In a small enclosed, greased gearmotor, this gear takes the drive from one parallel shaft and returns it to the same shaft line, slower each time.

Datum: its lower face, on its axis, mm. All gears module 0.5, 20 degrees.

- It runs at 360 rpm on a 2 mm steel axle that itself turns at 90 rpm the same way. It is slid onto the standing axle upper end first; the axle's end has a 0.2 mm chamfer.
- Input: a nylon pinion of 12 teeth, profile shift +0.3, 12 away, reaching up to height 2.8. Reduction 3 to 1.
- Output: a nylon gear of 32 teeth, shift -0.15, 12 away, from height 4.4 to 6.3. Reduction 2 to 1.
- Below: a thrust boss of about 2.3 radius at -0.1. Outside it, other teeth pass at -0.45.
- Above: the output gear's face at 6.7. When a wheel is pushed on, the thrust passes through this gear.
- Stall torque 30 mN m.
- 40,000 a year.

The ratios and the 12 mm spacing fix 36 teeth for the input and 16 for the output. With nylon on both sides, acetal is the partner to choose, moulded in one piece.

The 36-tooth wheel is 2.5 mm wide. The 16-tooth pinion runs the full height of 6.6 mm, so its end also passes the wheel's thrust down to the boss and leaves 0.1 mm of play at each end, 0.2 mm in all. At stall it carries 30 / 4 = 7.5 N over the mate's 1.9 mm face: 7.5 / (1.9 x 0.5 x 0.33) = 24 MPa, against a yield near 65 MPa.

The gate needs care. Teeth pass 0.45 mm below the lower face, and a gate stub left on that face could touch them. It is therefore gated on the floor of a well 0.6 mm deep and 2.2 mm wide. The well lies 3.5 mm from the axis, outside the thrust boss. The bore is 2.12 mm. Its small lead-in is at the lower face, so it does not help the axle in at the upper end; there the axle's own chamfer does, with a tip of 1.6 mm.

CAD program (FreeCAD, mm):

```python
"""First gear."""

import math
import FreeCAD as App
import Part
from FreeCAD import Vector

SIDES = (1, -1)  # left, right
DRAFT = 1
PIN_D = 2
BORE_PLAY = 0.12
MODULE, PRESSURE_ANGLE, THINNING, END_PLAY = 0.5, 20, 0.05, 0.1
STAGES = ((12, 36, 0.3), (16, 32, 0.15), (16, 32, 0.15))  # driver, driven, the driver's shift
FIRST_Z = -1.3
FIRST_W = 2.5
OUTPUT_Z = 5.4
FIRST_GATE_R = 3.5
GATE_WELL_D = 2.2
GATE_WELL_DEPTH = 0.6


def polar(radius, degrees):
    return Vector(radius * math.cos(math.radians(degrees)), radius * math.sin(math.radians(degrees)), 0)


def slope(height, degrees=DRAFT):
    return height * math.tan(math.radians(degrees))


def bore_for_pin(depth, play=BORE_PLAY):
    bore = Part.makeCylinder((PIN_D + play) / 2, depth)
    return bore.fuse(Part.makeCone((PIN_D + play) / 2 + 0.3, (PIN_D + play) / 2 - 0.1, 0.4))


def involute(teeth, shift, addendum=1.0):
    """A spur gear's outline, with one tooth on +x."""
    angle = math.radians(PRESSURE_ANGLE)
    pitch_r = MODULE * teeth / 2
    base_r, tip_r, root_r = pitch_r * math.cos(angle), pitch_r + MODULE * (addendum + shift), pitch_r - MODULE * (1.2 - shift)
    thickness = MODULE * (math.pi / 2 + 2 * shift * math.tan(angle)) - THINNING

    def half_angle(r):
        roll = math.acos(min(base_r / r, 1))
        return math.degrees(thickness / 2 / pitch_r + math.tan(angle) - angle - math.tan(roll) + roll)

    start_r = max(base_r, root_r)
    flank = (start_r, 0.6 * start_r + 0.4 * tip_r, tip_r)
    step, foot = 360 / teeth, half_angle(root_r)
    outline = []
    for at in (k * step for k in range(teeth)):
        left, right = [[polar(r, at + way * half_angle(r)) for r in flank] for way in SIDES]
        if root_r < base_r:
            outline.append(Part.LineSegment(polar(root_r, at - foot), right[0]))
        outline.append(Part.Arc(*right))
        outline.append(Part.LineSegment(right[2], left[2]))
        outline.append(Part.Arc(left[2], left[1], left[0]))
        if root_r < base_r:
            outline.append(Part.LineSegment(left[0], polar(root_r, at + foot)))
        outline.append(Part.Arc(polar(root_r, at + foot), polar(root_r, at + step / 2), polar(root_r, at + step - foot)))
    return Part.Face(Part.Wire([curve.toShape() for curve in outline]))


def driver(stage):
    return involute(STAGES[stage][0], STAGES[stage][2], 0.9)


def driven(stage):
    return involute(STAGES[stage][1], -STAGES[stage][2])


def compound_gear(stage, width, height):
    wheel = driven(stage).extrude(Vector(0, 0, width))
    pinion = driver(stage + 1).extrude(Vector(0, 0, height))
    return wheel.fuse(pinion).removeSplitter().cut(bore_for_pin(height))


def gate_well(radius):
    """The well in a gear's flat face, on whose floor it is gated"""
    return Part.makeCone(GATE_WELL_D / 2, GATE_WELL_D / 2 - slope(GATE_WELL_DEPTH, 15), GATE_WELL_DEPTH, Vector(radius, 0, 0))


gear = compound_gear(0, FIRST_W, OUTPUT_Z - END_PLAY - FIRST_Z)
gear = gear.cut(gate_well(FIRST_GATE_R))

result = gear
Part.show(result)
```
